At 24 rpm a cam of 4 mm throw, carrying a free-turning ring 34 mm across and 10 wide, drives this grease pump's piston against 350 bar, which is 28.4 mm² × 35 MPa = 1,000 N. Measured from the shaft along the piston's axis, a hardened 6.02 mm bore begins at 29 mm, 3 mm inlet holes are centred at 55 and must be open by 2 mm when the piston is fully out, and a check ball reaches back to 63.3. The axis passes the shaft at 5.5 mm, so the ring touches 5.5 mm off it at both ends of the stroke and up to 9.5 mm off on the return; a spring of 1.6 mm wire, 14.8 mm inside, pushes the piston out and must hold it when the unit is handled, and 4,000 a year will run in NLGI 000 to 2 grease at −20 to +60 °C.

A close fit is the seal: the plunger is ground to 6.01 mm, with 0.01 mm of play. It is turned from 100Cr6 and hardened through before grinding, because it slides in a hardened bore under side load.

The length is 41.5 mm. With the piston out, its foot is 17 − 4 = 13 mm from the shaft and its tip at 54.5, which opens the inlet holes by 2 mm. After the 8 mm stroke the tip is at 62.5, 0.8 mm short of the ball.

The foot is 20 mm across, since the ring's contact wanders to 9.5 mm off the axis. At the end of the stroke the load sits 5.5 mm off: 1,000 × 5.5 / 21.3 mm³ = 258 MPa of bending, plus 35 of thrust. Hardened steel bears that, and a 1.5 mm radius eases the corner at the foot.

The spring's end coil snaps over a 15.5 mm bead into a groove.

The model, in CadQuery:

```python
"""Piston, with the face of its foot at Z = 0 and its tip upward; with the piston out, that face is 13 mm from the shaft."""

import cadquery as cq

BORE_D = 6.02
GRIP_D, GRIP_W, BEAD_D, BEAD_L = 15, 2, 15.5, 3.5  # each end coil of the return spring snaps over a bead, so the element is one unit
PISTON_D, PISTON_L, FOOT_D, FOOT_H, ROOT_R = BORE_D - 0.01, 41.5, 20, 2.5, 1.5

r = PISTON_D / 2

piston = (
    cq.Workplane("XZ")
    .moveTo(0, PISTON_L)
    .lineTo(r - 0.2, PISTON_L)
    .lineTo(r, PISTON_L - 0.2)
    .lineTo(r, FOOT_H + BEAD_L + ROOT_R)
    .tangentArcPoint((r + ROOT_R, FOOT_H + BEAD_L), relative=False)
    # The lead-in cone and bead before the spring's shoulder
    .lineTo(GRIP_D / 2 - 0.3, FOOT_H + BEAD_L)
    .lineTo(BEAD_D / 2, FOOT_H + GRIP_W + 0.4)
    .lineTo(BEAD_D / 2, FOOT_H + GRIP_W)
    .lineTo(GRIP_D / 2, FOOT_H + GRIP_W)
    .lineTo(GRIP_D / 2, FOOT_H)
    .lineTo(FOOT_D / 2 - 0.8, FOOT_H)
    .lineTo(FOOT_D / 2, FOOT_H - 0.8)
    .lineTo(FOOT_D / 2, 0)
    .lineTo(0, 0)
    .close()
    .revolve(360, (0, 0, 0), (0, 1, 0))
)

result = piston
```
